- **Number needed:** 10,500 a year, seven in each robot.
- **Job:** hold two round steel plates of a delivery robot's base apart and parallel, and pass the body's loads down to the lower one.
- **Datum:** the lower plate's upper face, under the middle of the drive axle.
- **Plates:** the lower is 3 mm thick, the upper 4 mm. Their facing sides are 201 mm apart. Each has a 6.6 mm hole at every post.
- **Positions (x, y) in mm:** ±190, ±97; ±58, -222; 39, 226.
- **Load:** the rear post takes the most, about 340 N along its axis, when someone pushes the head until the robot is about to tip.
- **Also:** cable bundles are tied to some posts, so nothing sharp.
- **Place:** indoors, enclosed.

Seven identical spacers in a closed, dry base call for the simplest form: 16 mm round bar of 6061-T6, faced to 201 mm, drilled and tapped at both ends. Aluminium cuts fast, saves weight and needs no coating here. A round bar also has no edges to chafe the tied cables.

The 6.6 mm plate holes suit M6 screws. Through the thicker plate an M6 x 16 leaves 12 mm in the post, twice the thread's diameter, as aluminium wants. The threads are 16 mm deep, so no screw bottoms.

Strength doesn't set the diameter. At the threaded end 173 mm² remain, and 340 N gives 2 MPa. What 16 mm buys is a 5 mm wall round the thread and a broad, square seat on each plate.

The model, in build123d:

```python
"""Chassis post, drawn upright with the origin in the middle of its lower end. PLATE_Z and TOP_Z are heights above the floor."""

import math
from build123d import *

Z = Vector(0, 0, 1)
PLATE_Z = 55
PLATE_T = 3
FLOOR = PLATE_Z + PLATE_T
TOP_Z = 259
POST_D = 16
POST_THREAD = 16


def seat(at, way):
    """A place whose z axis points along way."""
    return Plane(Vector(at), z_dir=way).location


def pins(starts, way, d, length, draft=0, mode=Mode.ADD):
    """Round pins from each start along way; with draft they widen as they go."""
    standing = (Align.CENTER, Align.CENTER, Align.MIN)
    with Locations(*(seat(start, way) for start in starts)):
        if draft:
            Cone(d / 2, d / 2 + length * math.tan(math.radians(draft)), length, align=standing, mode=mode)
        else:
            Cylinder(d / 2, length, align=standing, mode=mode)


def disc(d, z0, z1, mode=Mode.ADD):
    pins([(0, 0, z0)], Z, d, z1 - z0, mode=mode)


length = TOP_Z - FLOOR

with BuildPart() as rod:
    disc(POST_D, 0, length)
    disc(6, 0, POST_THREAD, Mode.SUBTRACT)
    disc(6, length - POST_THREAD, length, Mode.SUBTRACT)

result = rod.part
```
